A robot's link arm swings between two cast-iron cheeks. A reducer carries it on one side; this part carries it on the other.

- Datum: the flat seat on the cheek's outside, depths inward.
- The cheek has a 201 mm bore. The seat round it is 276 mm across and may be tapped.
- The link's ball bearing, 200 × 250 × 24, lies from 39 to 63 mm deep and is already in the link when this part goes in from outside.
- The bearing's true centre is set by the reducer opposite, and can lie a few tenths off the cheek's bore. The part must not force it.
- Radial load up to 20 kN; swings through 142° at 90°/s.
- Behind it are nine M20 screws with 30 mm heads, which have to pass through the part for service. They stand on a 176 mm circle, and the tops of their heads lie 325 mm deep.
- One per robot, 50 a year.

Because the bearing has to choose the centre, the part is a flanged sleeve that fits the bearing and not the cheek. Its 200 mm spigot has 0.5 mm of play all round in the 201 mm bore. It enters the bearing first, finds its place, and is then clamped.

Friction alone must therefore carry the load. Twelve M12 screws on a 240 mm circle, at no less than 40 kN each and a friction of 0.15, hold 72 kN against 20. The flange is 266 mm across and 16 mm thick, and lies inside the seat.

The spigot is 63 mm long and ends flush with the bearing. Its 172 mm bore lets the M20 screws through, one by one and shifted inward, and leaves a 14 mm wall. Bending is slight: 20 kN × 51 mm on that ring gives about 3 MPa. Plain C45 is enough, turned all over, with chamfered leads.

As drawn, the M20 screws can't be turned through the part. A straight 17 mm key on their circle reaches 98 mm from the axis, and the bore ends at 86 mm. A bore wide enough would leave only 2 mm of wall, so the part has to come out first; the key then clears the bearing's 200 mm bore by 2 mm. To push it out of the bearing, the flange has three M12 jacking threads, 120° apart on the 240 mm circle and midway between the holes. Screws 50 mm long in them bear on the seat and push the part out by 34 mm. That is enough: the bearing is 24 mm wide, and can follow by 5 mm before the cheek stops it. Without the M20 screws and this part nothing holds the link: sling it, and let the pressure off its counterbalance, before any of them is loosened.

The model, in FreeCAD:

```python
"""Trunnion. z = 0 is the cheek's seat and z points outward, so the brief's depths are negative here.
The names ending in _Y hold places along the robot's y axis; the seat stands 3 mm outside TRUNNION_SEAT_Y."""

import math
import FreeCAD as App
import Part
from FreeCAD import Vector

LEAD = 0.8
CLEAR = {3: 3.4, 4: 4.5, 5: 5.5, 6: 6.6, 8: 9, 10: 11, 12: 13.5, 16: 17.5, 20: 22}


def circle_of(bolts):
    m, pcd, count, start = bolts
    return [polar(pcd / 2, start + 360 * k / count) for k in range(count)]


def polar(r, angle):
    return r * math.cos(math.radians(angle)), r * math.sin(math.radians(angle))


TRUNNION_BEARING = (200, 250, 24)  # bore, outer, width
TRUNNION_SEAT_Y = -256
TRUNNION_FLANGE = (266, 16)
TRUNNION_BOLTS = (12, 240, 12, 15)  # m, pcd, count, start
TRUNNION_JACKS = (12, 240, 3, 0)  # threads midway between the holes; screws in them push the part out of the bearing
LINK_HUB_Y = (-220, 120)


def turned(profile):
    """A profile of (radius, height) revolved about the z axis."""
    points = [Vector(r, 0, z) for r, z in profile]
    face = Part.Face(Part.makePolygon(points + points[:1]))
    return face.revolve(Vector(0, 0, 0), Vector(0, 0, 1), 360)


def trunnion_holes():
    """Clearance holes, and threads at the major diameter, all through the flange."""
    t = TRUNNION_FLANGE[1]
    holes = [(x, y, CLEAR[12]) for x, y in circle_of(TRUNNION_BOLTS)]
    holes += [(x, y, 12) for x, y in circle_of(TRUNNION_JACKS)]
    return [Part.makeCylinder(d / 2, t + 2, Vector(x, y, -1)) for x, y, d in holes]


TRUNNION_END = TRUNNION_SEAT_Y - 3 - LINK_HUB_Y[0] - TRUNNION_BEARING[2]

seat_r = TRUNNION_BEARING[0] / 2
flange_r, top = TRUNNION_FLANGE[0] / 2, TRUNNION_FLANGE[1]
bore_r = 172 / 2

body = turned([
    (bore_r + LEAD, TRUNNION_END),
    (seat_r - LEAD, TRUNNION_END),
    (seat_r, TRUNNION_END + LEAD),
    (seat_r, 0),
    (flange_r, 0),
    (flange_r, top - LEAD),
    (flange_r - LEAD, top),
    (bore_r + LEAD, top),
    (bore_r, top - LEAD),
    (bore_r, TRUNNION_END + LEAD),
])

result = body.cut(trunnion_holes())
Part.show(result)
```
